Water thrown up by the wheels must not pass between the robot's battery tray and its plastic body. Design the seal for one side; the other side has the same outline.

Datum: x from the centre plane, y behind the front axle, z from the ground. The tray's flat side is at x 189, from y 230 to 656; rivet heads 10.5 mm across stand 3.6 mm proud of it at y 242 and 644, each at z 240, 335 and 430. The body's floor has its inner face at z 201, and its opening ends at x 193. The decks' undersides are at z 470. Behind, the body's inner face climbs from y 617, z 198 to y 731, z 457. In front it leans forward from about y 229, z 252 to y 206, z 377, then follows the wheel arch forward and up to the decks' height, near y 150. The main deck ends at y 722; behind it, from y 725, the rear deck's own foam seal stands in line with this one.

The body is lowered over the tray first, and the seal is pushed in from above. Gaps vary by a millimetre or two. 200 a year.

A thin bead could close the 4 mm slit beside the tray, but not the open ends before and behind it. So the seal is a whole wall of closed-cell EPDM foam, laser-cut from self-adhesive sheet and stuck to the tray's flat side. It is pressed on over the rivet heads, and the adhesive holds on the flat between them.

It is 12 mm thick. From the tray at x 189 it reaches x 201, which bridges the slit and leaves 8 mm standing on the body's floor.

The outline is cut larger than the space. The foot overlaps the floor by 3.5 mm and the top overlaps the decks by 3.5 mm, so closing the decks squeezes it both ways. The rear edge overlaps the body's slope, and the rear deck's seal above it, by about 3 mm. This overlap takes up the moulded body's variation. The front edge follows the wheel arch. Its corners at z 384 and z 430 stand at y 201.5 and y 191, so that it overlaps the wall there by about 3 mm. With these corners 2 mm further back it would overlap by only about 1 mm between z 380 and 430, too little for a body that varies by up to 2 mm. One outline serves both sides: the sheet is cut with its adhesive up for one and down for the other.

CAD program (FreeCAD, mm):

```python
"""Side seal. x is measured from the middle of its thickness, which stands 195 mm from the robot's centre plane; y and z are the robot's."""

import FreeCAD as App
import Part
from FreeCAD import Vector

BODY_WALL = 5
BODY_FLOOR = 196
FRAME_TOP = 470
DECK_END = 722

FOAM_T = 12
SQUEEZE = 3.5

top, floor = FRAME_TOP + SQUEEZE, BODY_FLOOR + BODY_WALL - SQUEEZE

# corners (y, z), or (y, z, radius) where they are rounded
points = [(142, top), (191, 430, 30), (201.5, 384), (223, 262), (241, floor, 24), (620.5, floor, 24), (DECK_END + 6, 442), (DECK_END + 6, top)]

corners = [Vector(-FOAM_T / 2, p[0], p[1]) for p in points]
seal = Part.Face(Part.makePolygon(corners + corners[:1])).extrude(Vector(FOAM_T, 0, 0))

for y, z, radius in (p for p in points if len(p) > 2):
    edges = [e for e in seal.Edges if e.CenterOfMass.distanceToPoint(Vector(0, y, z)) < 0.01]
    seal = seal.makeFillet(radius, edges)

result = seal
Part.show(result)
```
